Between the two steel side plates of an artificial finger's middle section there is a 7.7 mm gap, with two moving links in its centre. We want a filler that closes the gap to dirt and fingers and guides the links. Origin at the middle joint, x to the tip, y away from the palm.

Both links are 1.5 mm thick. One ends in a 4.5 mm bush, 3 mm long, at (3.5, −6.6). The other passes forward with its back no higher than about y = 4.1 ahead of x = 10. It hangs on a 3.5 mm pin that crosses the whole gap, at (3.2, 4.3) in the straight finger, and swings back round the middle joint as the finger bends. The fingertip's root turns about (20, 0): a hub of 2.8 mm radius, with a lug of 2.4 mm radius, 6.8 mm out, swinging from −80° to −136°. When the finger is straight, the tip's hood arrives at x = 17.4, above y = 4, and should be stopped there.

The tips of two M2 screws come through the plates at (10.3, −4.5) and may hold it. A cover closes the underside at y = −7.2. We build 120 a year; lightness counts.

The shape is mostly clearances in two directions, and the loads are small, so a PA12 powder print suits it. It is 7.4 mm wide, 0.15 mm clear of each plate, and drops in from above. Its rear, at x = 5.4, stays 0.4 mm clear of the pin.

A central slot 2.1 mm wide gives each link 0.3 mm a side. It is open at the rear and closed on top from x = 10.3 by a roof 0.9 mm thick at its rear edge, whose underside slopes down from y = 4.5 and clears the link's back. The rear lower corner is relieved round the bush, and the front is hollowed to the swing of the fingertip's hub and lug.

Above that hollow a flat end at x = 17.3 stands 0.1 mm short of the hood, so the core is the end joint's stop, met about 1° past straight. Plain 2.3 mm holes take the screw tips, which locate it without threads in the nylon. Both tips lie on one axis, and the cover hangs on the same screws, so only friction keeps the core from turning when the hood pushes, 9.9 mm above them. It can lean back 3.2°, until its rear meets the pin. Its end then gives 0.55 mm, which puts the firm stop about 7° past straight (0.65 / 5.4 rad); until then the push falls on the link to the fingertip. This misses the brief. The rear must reach x = 5.0 and the flat end x = 17.4, both printed 0.2 mm proud and filed until they just touch pin and hood in the straight finger. A 5 mm round window saves weight.

CAD program (OpenSCAD, mm):

```openscad
// Middle core. Drops in between the side plates, and guides two links in its slot: the control strut, which ends in the bush, and the coupler, which turns the tip carrier, the fingertip's root. The tips of the cover's screws hold it.

$fn = 96;

KNUCKLE_RANGE = 80;
STRUT_LONG = 76;
MIDDLE_LONG = 20;
MIDDLE_DROOP = 1;
CONTROL_ARM = 8.4;  // from the knuckle pin
CONTROL_ANGLE = 27.5;
CRANK_ARM = 7.5;  // from the middle joint, on the side plates; well off dead centre in the open finger
CRANK_ANGLE = -62;
NOSE_ARM = 5.4;  // on the outer struts
NOSE_ANGLE = 52;
LUG_ARM = 6.8;  // on the tip carrier
LUG_ANGLE = -80;
STRUT_GAP = 11.6;
CONTROL_T = 1.5;
LINK_T = 1.5;
SMALL_EYE_R = 2.7;
HUB_R = 2.8;
LUG_R = 2.4;
CONTROL_PIN = [3, 8];
BUSH_WALL = 0.75;
SHIM_T = 0.3;
SIDE_PLAY = 0.15;
FORK_PLAY = 0.3;
LINK_BOTTOM = -7.2;  // the height of the core's foot, which rests on the cover
COVER_SCREW_X = 10.3;
M2 = 2;
PRINT_PLAY = 0.15;  // a side
CORE_TOP = 5.4;
CORE_REAR = 5.4;
CORE_FOOT = 13;
CORE_END = 17.3;
ROOF_FROM = 10.3;  // the roof's rear edge clears the coupler's bow
ROOF_T = 0.9;
CORE_WINDOW = [10.8, 0.4, 2.5];  // lightens the core
COVER_CORNER_R = 1.5;
MIDDLE_WIDE = STRUT_GAP - 2 * (SHIM_T + SIDE_PLAY);
LINK_GAP = MIDDLE_WIDE - 2 * LINK_T;

function polar(radius, degrees) = radius * [cos(degrees), sin(degrees)];

function heading(point) = atan2(point.y, point.x);

// The pin that lies so far from a and from b, on the palm's side.
function meet(a, to_a, b, to_b) =
    let (
        span = norm(b - a),
        way = (b - a) / span,
        along = (to_a^2 - to_b^2 + span^2) / (2 * span)
    )
    a + along * way + sqrt(to_a^2 - along^2) * [way.y, -way.x];

MIDDLE_JOINT = [STRUT_LONG, 0];
END_JOINT = [MIDDLE_LONG, 0];
CONTROL_PIVOT = polar(CONTROL_ARM, CONTROL_ANGLE);
CRANK = polar(CRANK_ARM, CRANK_ANGLE);
CONTROL_END = MIDDLE_JOINT + polar(CRANK_ARM, CRANK_ANGLE - MIDDLE_DROOP);
COUPLER_START = polar(NOSE_ARM, NOSE_ANGLE + MIDDLE_DROOP);
LUG = polar(LUG_ARM, LUG_ANGLE);
COUPLER_END = END_JOINT + LUG;
COVER_SCREW = [COVER_SCREW_X, LINK_BOTTOM + SMALL_EYE_R];

// For a bend of the knuckle: where the tip carrier's lug swings to, from the end joint.
function swung_lug(knuckle) =
    let (
        pivot = polar(CONTROL_ARM, CONTROL_ANGLE + knuckle),
        end = meet(pivot, norm(CONTROL_END - CONTROL_PIVOT), MIDDLE_JOINT, CRANK_ARM),
        middle = heading(CONTROL_END - MIDDLE_JOINT) - heading(end - MIDDLE_JOINT),
        start = polar(NOSE_ARM, NOSE_ANGLE + MIDDLE_DROOP + middle)
    )
    meet(start, norm(COUPLER_END - COUPLER_START), END_JOINT, LUG_ARM) - END_JOINT;

SWUNG_LUG = swung_lug(KNUCKLE_RANGE);

module side() {
    difference() {
        hull() {
            polygon([
                [CORE_REAR, LINK_BOTTOM],
                [CORE_FOOT, LINK_BOTTOM],
                [CORE_END, 0],
                [CORE_END, CORE_TOP]
            ]);
            translate([CORE_REAR + COVER_CORNER_R, CORE_TOP - COVER_CORNER_R])
                circle(COVER_CORNER_R);
        }
        // the swing of the tip carrier
        translate(END_JOINT)
            hull() {
                circle(HUB_R + 0.7);
                translate(SWUNG_LUG) circle(LUG_R + 0.4);
                translate(LUG) circle(LUG_R + 1);
            }
        translate([CORE_WINDOW[0], CORE_WINDOW[1]])
            circle(CORE_WINDOW[2]);
        // the control strut's bush
        hull()
            for (y = [CRANK.y, 2 * LINK_BOTTOM - CRANK.y])
                translate([CRANK.x, y])
                    circle(CONTROL_PIN[0] / 2 + BUSH_WALL + FORK_PLAY);
        translate(COVER_SCREW)
            circle(M2 / 2 + PRINT_PLAY);
    }
}

module link_slot() {
    roof = CORE_TOP - ROOF_T;
    polygon([
        [0, -12],
        [MIDDLE_LONG, -12],
        [MIDDLE_LONG, FORK_PLAY],
        [ROOF_FROM + 1.5, roof],
        [ROOF_FROM, roof],
        [ROOF_FROM, 9],
        [0, 9]
    ]);
}

difference() {
    linear_extrude(LINK_GAP - 2 * PRINT_PLAY, center = true)
        side();
    linear_extrude(CONTROL_T + 2 * FORK_PLAY, center = true)
        link_slot();
}
```
